- Twenty disc magnets, 15 x 8, all facing the same way, must sit in an even ring between two steel pole shoes of a shaft seal. This part places them.
- The shoes are flat, 145 across, and pull together with about 1.7 kN. The magnets are brittle and may not take that load.
- Round it: housing bore 145 H6. Inside it: a sleeve of 105 turning at 800 rpm.
- Sealing fluid is topped up from outside by a needle under 2.5 mm thick, through the carrier at mid height, to the sleeve.
- A plug closes that way in. Its pin, 4 across, ends at radius 69.5 and should keep the carrier from turning.
- It must not carry flux from shoe to shoe. Up to 80 °C.
- Needed: 120 a year.

The carrier bridges both poles, so it has to be non-magnetic: 304, turned from tube and drilled, with its faces ground parallel.

It is 8.1 thick against magnets of 8, so the shoes bear on steel. About 3,500 mm² of face is left, and 1.7 kN presses it with 0.5 MPa.

The outside is 144.9 to slide into the bore. The inside is 106, which clears the sleeve by 0.5. Magnet holes of 15.5 on a 126 circle run close to the middle of that width. Neighbours are 19.7 apart, which leaves webs of 4.2.

The fill hole goes through one of these webs, so it can be only 2.5 wide, with 0.85 left on each side. At the rim it opens to a pocket 5 wide and 4 deep. The plug's pin enters this by about 3 and holds the carrier in line, and the cone at the pocket's floor guides the needle into the small hole.

The part in CadQuery (millimetres):

```python
"""Magnet carrier. All magnets lie north up: the flux runs through one shoe, the sleeve and the other shoe."""

import math

import cadquery as cq

EDGE = 0.5  # chamfer on plain edges
SLIP = 0.1  # play of the rings that only lie in the housing's bore
BEARING_OD = 145
MAGNET_H = 8
MAGNETS = 20
BORE_D = BEARING_OD
CROSS_HOLE = 5
LAND_D = 105
CARRIER_BORE, CARRIER_H = LAND_D + 1, MAGNET_H + 0.1  # the shoes bear on the carrier, not on the magnets
MAGNET_CIRCLE, MAGNET_HOLE, FILL_HOLE, KEY_DEPTH = 126, 15.5, 2.5, 4
RING_D = BORE_D - SLIP

carrier = (
    cq.Workplane("XY")
    .circle(RING_D / 2)
    .circle(CARRIER_BORE / 2)
    .extrude(CARRIER_H)
    .edges("%CIRCLE")
    .chamfer(EDGE)
    .faces(">Z")
    .workplane(origin=(0, 0, 0))
    .polarArray(MAGNET_CIRCLE / 2, 180 / MAGNETS, 360, MAGNETS)
    .hole(MAGNET_HOLE)
)

# radial fill hole, countersunk at the bottom of the key's recess
seat = RING_D / 2 - KEY_DEPTH
sink = (CROSS_HOLE - FILL_HOLE) / 2 / math.tan(math.radians(118 / 2))
inner = seat - (RING_D - CARRIER_BORE)
outer = RING_D / 2 + 1
fill_hole = (
    cq.Workplane("XY", origin=(0, 0, CARRIER_H / 2))
    .polyline(
        [
            (inner, 0),
            (outer, 0),
            (outer, CROSS_HOLE / 2),
            (seat, CROSS_HOLE / 2),
            (seat - sink, FILL_HOLE / 2),
            (inner, FILL_HOLE / 2),
        ]
    )
    .close()
    .revolve(360, (0, 0, 0), (1, 0, 0))
)

result = carrier.cut(fill_hole)
```
